Please design the straight wall that closes each end of an upholstered bed box. It stands on edge between two round corner pieces and carries the end of the bed's lid.

Measure from the middle of the wall's length and height.

- Corner pieces: their ends are 1054 mm apart, 22 mm thick and 234 mm high. Each has three 8 mm dowel holes, 22 deep, in mid-thickness, at mid-height and 80 mm above and below. The dowels are 40 long.
- Floor ledge, on the inside: four 4 mm wood screws at ±150 and ±450 mm, 78 mm below the middle, reaching 19 mm in.
- Two glides underneath at ±350 mm, on 3 mm screws that reach 16 mm in.
- Velvet is stretched over the upper edge and turned under the lower one.

Load: 1400 N down, from someone sitting on the end. Dry bedroom. We need 800 a year.

The corners fix the outline, so what remains is a material that holds screws and dowels in every direction. I take 22 mm plywood, sawn to 1054 x 234 mm, which comes flush with the corners on both faces. Strength is no issue: 1400 N midway between glides 700 mm apart gives about 1.2 MPa.

Each end gets three 8 mm holes, 22 deep. With the corner's 22 that makes 44 mm for a 40 mm dowel, which leaves room for glue. The dowel is about a third of the thickness, with 7 mm of wood on either side.

The four ledge screws get 2.8 mm pilot holes. I drill them right through, because the screws stop 3 mm short of the outer face and cloth hides the holes. The glide screws get 2 mm pilots, 20 deep. All four long edges are rounded to 2 mm, so that the stretched velvet doesn't lie over a sharp edge.

CAD program (CadQuery, mm):

```python
"""End wall."""

import cadquery as cq

WIDTH = 1400
HEIGHT = 240
CORNER_R = 128
CLOTH = 1
WALL = 22
WALL_R = 2
GLIDE_H = 4
GLIDE_X = (-350, 350)
GLIDE_PILOT = 2
GLIDE_DEPTH = 20
WALL_H, WALL_Z = HEIGHT - GLIDE_H - 2 * CLOTH, (HEIGHT + GLIDE_H) / 2
ARC_X = WIDTH / 2 - CORNER_R
TAIL = 45  # straight end of a laminated corner
END_L = 2 * (ARC_X - TAIL)
DOWEL_D = 8
DOWEL_DEPTH = 22
DOWEL_Z = (-80, 0, 80)
BATTEN_H = 40
BEARER_H = 60
FLOOR_Z = GLIDE_H + BEARER_H
BATTEN_Z = FLOOR_Z - BATTEN_H / 2
END_SCREWS = (-450, -150, 150, 450)  # along a batten
END_HOLES = [(at, BATTEN_Z) for at in END_SCREWS]
PILOT = 2.8


def wall(length, glides, *drilled):
    """drilled: the cross holes as (places, diameter)."""
    board = cq.Workplane("XY").box(WALL, length, WALL_H).edges("|Y").fillet(WALL_R)
    for end in (-1, 1):
        plane = cq.Plane(origin=(0, end * length / 2, 0), xDir=(0, 0, 1), normal=(0, end, 0))
        board = (
            board.copyWorkplane(cq.Workplane(plane))
            .pushPoints([(z, 0) for z in DOWEL_Z])
            .hole(DOWEL_D, DOWEL_DEPTH)
        )
    board = (
        board.copyWorkplane(cq.Workplane("YX", origin=(0, 0, -WALL_H / 2)))
        .pushPoints([(y, 0) for y in glides])
        .hole(GLIDE_PILOT, GLIDE_DEPTH)
    )
    for holes, d in drilled:
        board = (
            board.copyWorkplane(cq.Workplane("YZ", origin=(WALL / 2, 0, -WALL_Z)))
            .pushPoints(holes)
            .hole(d)
        )
    return board


result = wall(END_L, GLIDE_X, (END_HOLES, PILOT))
```
